Hoses of 19 mm bore carry unpressurised hydraulic oil to and from a steel tank with 3 mm walls, and each needs a connection that stays tight under vibration, outdoors. Every hose is held by two clips with 12 mm bands, side by side. The hole in the wall can be cut to suit; each machine has four of these connections, which makes 160 a year.

A plain spigot would let the hose creep off, so this one has a bead. It is turned from S235 tube, which welds straight into the tank's wall.

From the wall's outer face it stands out 45 mm. The hose seat is 19 mm across and 30 mm long, so both 12 mm clips fit behind the bead. The bead is 21 mm across, 1 mm proud all round, and the tip tapers to 18 mm so that the hose starts easily.

The bore is 15 mm, which leaves 2 mm of wall under the clips. The foot stays 21 mm thick for the weld, with a 3 mm wall like the tank's, and reaches 2 mm past the tank's inner face.

CAD program (build123d, mm):

```python
"""Oil pipe."""

from build123d import *

FLOOR_T = 3
NARROW_HOSE = 19
PIPE_STUB = 45
PIPE_WALL = 2
PIPE_BEAD = 1


def half_section(points):
    """The face (r, z) that a round piece is revolved from."""
    return Face(Wire.make_polygon([(r, 0, z) for r, z in points]))


hose = NARROW_HOSE

seat, bead, bore, foot = hose / 2, hose / 2 + PIPE_BEAD, hose / 2 - PIPE_WALL, -FLOOR_T - 2
with BuildPart() as spigot:
    revolve(half_section([(bore, foot), (bead, foot), (bead, 6), (seat, 7), (seat, PIPE_STUB - 8), (bead, PIPE_STUB - 7), (bead, PIPE_STUB - 5), (seat - 0.5, PIPE_STUB), (bore, PIPE_STUB)]), Axis.Z)

result = spigot.part
```
